A thyristor module has two output terminals that must be joined and led to the heater cable's stud. One part should do both, for 50 A continuous.

Put the datum on the left terminal. The right one is 20 mm from it; both are M5 threads on one level. The stud is M6, at 14.9 to the right and 20 in front, on an insulating stand-off of the same height. The cable's lug is bolted directly on top of this part by the fitter. To the left, another conductor of the same phase ends 14 mm from the datum. To the right, small control tabs begin at 33.6. The conductor and some of the tabs are at other potentials, and at least 5.5 mm of air is needed to each. Annual need: 3,000.

All three seats are on one level, so the part is a flat plate, cut from 3 mm copper, tumbled and tinned.

Its outline follows the three holes. A band 32 x 18 covers the two terminals, reaching 6 past each at the ends. From there the sides run in to a nose, 12 wide, that ends 9 beyond the stud. This gives broad paths from both terminals to the stud and saves the corners of a rectangle. The outline leaves 8 mm to the conductor on the left and 7.6 to the control tabs. All corners are rounded at 3.

The terminal holes are 5.5 and the stud hole 6.6. Beside the stud hole, the shortest ways to the edges are 6.9 and 4.7, together 35 mm² of copper. Even if all 50 A had to pass there, it would be 1.4 A/mm². The lug lies on copper, so the steel stud only clamps.

CAD program (OpenSCAD, mm):

```openscad
// Load link. x counts from the middle of the module: the brief's datum, the left output terminal, is at x = -5. The front is -y.

$fn = 96;

FIN_PITCH = 9.9;

// half-hard copper
LINK_T = 3;
LINK_R = 3;
LINK_EDGE = 9;
LINK_SIDE = 6;
STUD_OUT = 20;

// M6 studs, for cable lugs with a 6.4 hole
M5_CLEAR = 5.5;
M6_CLEAR = 6.6;
STUD_D = 6;

TERMINALS = [-25, -5, 15];
LOAD_X = FIN_PITCH;  // the cable's stud; its stand-off is screwed into the module's heat sink, between two fins

left = TERMINALS[1] - LINK_SIDE;
right = TERMINALS[2] + LINK_SIDE;
nose = -STUD_OUT - LINK_EDGE;
eps = 0.01;

module outline() {
    offset(r = LINK_R) offset(delta = -LINK_R)
        polygon([
            [right, LINK_EDGE], [left, LINK_EDGE], [left, -LINK_EDGE],
            [LOAD_X - STUD_D, nose], [LOAD_X + STUD_D, nose], [right, -LINK_EDGE]
        ]);
}

module hole(d) {
    translate([0, 0, -eps]) cylinder(d = d, h = LINK_T + 2 * eps);
}

module link() {
    difference() {
        linear_extrude(LINK_T) outline();
        for (x = [TERMINALS[1], TERMINALS[2]])
            translate([x, 0, 0]) hole(M5_CLEAR);
        translate([LOAD_X, -STUD_OUT, 0]) hole(M6_CLEAR);
    }
}

link();
```
